A small belt conveyor has two side rails, tied together at four places. The ties also carry the sheet bed under the belt.

Heights are from the rails' mid-height.
- The rails' inner faces are 290 mm apart. At each tie, each rail has two 4.5 mm holes, at +15 and −15 mm.
- The bed's underside is at +23.8 mm and rests on all four ties.
- At the first and last tie, the bed's folded end lies against the tie's side. It has 5 mm holes at +14 mm, 100 mm either side of the centreline.
- The returning belt runs below, its upper face at −25 mm.
- Load: a full tray, 30 N, taken on one tie.
- Light spills of alcohol and oil.
- 240 a year, preferably all alike.

The tie must fill the space between bed and returning belt without touching the belt. A flat aluminium bar, 8 x 45 mm on edge, does that: its top meets the bed and its foot stays 3.8 mm above the belt. The tray's 30 N at mid-span gives 30 x 290 / 4 = 2.2 N·m, under 1 MPa, so strength doesn't set the size.

The end threads set the thickness. M4 in an 8 mm bar leaves 2 mm of metal each side. Each end has two, 11 mm deep, in line with the rail holes.

The bar is sawn to 290 mm, and that cut sets the rail spacing. Two M4 threads go through its side for the bed. Only the outer ties use them, but drilling all four makes one part and one jig.

The part in build123d (millimetres):

```python
"""Cross member, built about its own middle, which lies 1.3 mm above the rails' mid-height; y runs from rail to rail and z is up."""

import math
from collections import namedtuple
from build123d import *

PX = (1, 0, 0)
NX = (-1, 0, 0)
PY = (0, 1, 0)
BOTH = (-1, 1)
WIDTH = 350
RAIL_W = 30
RAIL_H = 60
PROFILE_R = 2
SLOT_OFF = RAIL_H / 4
LEG_H = 40
RAIL_Z = LEG_H + RAIL_H / 2
INSIDE = WIDTH / 2 - RAIL_W
ROLLER_D = 50
BELT_T = 2
BELT_TOP = RAIL_Z + ROLLER_D / 2 + BELT_T
CROSS_T = 8
CROSS_H = 45
BED_T = 1.2
BED_SCREW_Y = 100
BED_SCREW_DROP = 11
BED_TOP = BELT_TOP - BELT_T
PITCH = {3: 0.5, 4: 0.7, 5: 0.8, 6: 1, 8: 1.25, 30: 2}
TAP_DRILL = {3: 2.5, 4: 3.3, 5: 4.2, 6: 5, 8: 6.8, 30: 28}
POINT = math.tan(math.radians(31))
Holes = namedtuple("Holes", "places way d depth thread blind sink seat seat_d ream", defaults=(0, False, 0, 0, 0, False))


def pilot(h):
    """The diameter and depth that a hole is drilled to."""
    return (round(h.d) - 0.2, h.depth + 1) if h.ream else (h.d, h.depth + 3 * PITCH.get(h.thread, 0))


def tapped(m, places, way, depth, blind=False):
    """Tapped holes; a blind one is drilled three pitches deeper."""
    return Holes(places, way, TAP_DRILL[m], depth, thread=m, blind=blind)


def facing(point, way, along=None):
    """A place whose z axis points that way."""
    return Plane(point, x_dir=along or (PY if abs(way[0]) == 1 else PX), z_dir=way).location


def turned(*steps):
    """The half section of a round piece, as (diameter, z) corners."""
    with BuildSketch(Plane.XZ) as section:
        with BuildLine():
            Polyline([(d / 2, z) for d, z in steps], close=True)
        make_face()
    return section.sketch


def hole_tool(h):
    d = h.thread or h.d
    mouth = [(h.sink, 0), (d, (h.sink - d) / 2)] if h.sink else [(h.seat_d, 0), (h.seat_d, h.seat), (d, h.seat)] if h.seat else [(d, 0)]
    core, drilled = pilot(h)
    floor = [(core, h.depth), (core, drilled), (0, drilled + core / 2 * POINT)] if h.blind else [(0, h.depth)]
    with BuildPart() as tool:
        revolve(turned((0, 0), *mouth, (d, h.depth), *floor), Axis.Z)
    return tool.part


def drill(*groups):
    """Cuts these holes in the piece that is being built."""
    for h in groups:
        tool = hole_tool(h)
        with Locations([facing(p, h.way) for p in h.places]):
            add(tool, mode=Mode.SUBTRACT)


CROSS_Z = BED_TOP - BED_T - CROSS_H / 2
CROSS_HOLES = [tapped(4, [(0, s * INSIDE, RAIL_Z + k * SLOT_OFF - CROSS_Z) for k in BOTH], (0, -s, 0), 11, blind=True) for s in BOTH]
CROSS_HOLES.append(tapped(4, [(CROSS_T / 2, s * BED_SCREW_Y, BED_TOP - BED_SCREW_DROP - CROSS_Z) for s in BOTH], NX, CROSS_T))

with BuildPart() as bar:
    with BuildSketch(Plane.XZ):
        RectangleRounded(CROSS_T, CROSS_H, PROFILE_R)
    extrude(amount=INSIDE, both=True)
    drill(*CROSS_HOLES)

result = bar.part
```
